A drone's canopy has an arch over each of its six arms, and this piece closes the gap round the arm against rain and dust. Measured from the arm's axis, the tube is 50 mm in diameter, and the arch is a half circle of 28 mm radius whose sides run straight down, 56 mm apart, to a flat rubber sill 27 mm below the axis. The canopy's wall is 2.25 mm thick and leans inward by 3°. The canopy is lifted straight up for service and must find its place again without help. The tube's end is free when the piece is fitted. Rotors shake the arm at up to 34 Hz. 300 are needed a year.

The gap is only 3 mm at the sides and 2 mm at the sill, and the canopy has to come off and go back, so I fill it with soft closed-cell foam that stays on the tube. The outline follows the arch but is 1 mm larger all round, at 29 mm radius and 58 mm width, so the canopy squeezes it as it comes down. The foot is cut flat at 27 mm to stand on the sill. The bore is 49 mm, which grips the 50 mm tube without glue.

Over the arch's height the leaning wall moves inward by about 3 mm, and with its own 2.25 mm it covers some 5 mm along the arm. A 10 mm sheet spans that with room for a careless fit. The shape is flat, so it is laser-cut from sheet with no tool. It needs no slit, because it slides on over the tube's free end.

CAD program (build123d, mm):

```python
"""Arm boot, lying flat: the arm's axis is the Z axis, and +Y is up on the drone."""

from build123d import *

ARM_Z = 962  # axis of the arms above the floor
TUBE_D = 50
NOTCH_W = 56  # arches over the arms
BOOT_T, BOOT_SQUEEZE = 10, 1  # foam closes each arch of the canopy round its arm
TRIM_Z = (922.5, 935)
DOWN = (Align.CENTER, Align.CENTER, Align.MAX)

radius = NOTCH_W / 2 + BOOT_SQUEEZE
with BuildPart() as boot:
    with BuildSketch():
        Circle(radius)
        Rectangle(2 * radius, radius, align=DOWN[1:])
        split(bisect_by=Plane.ZX.offset(TRIM_Z[1] - ARM_Z))
        Circle(TUBE_D / 2 - BOOT_SQUEEZE / 2, mode=Mode.SUBTRACT)
    extrude(amount=BOOT_T)

result = boot.part
```
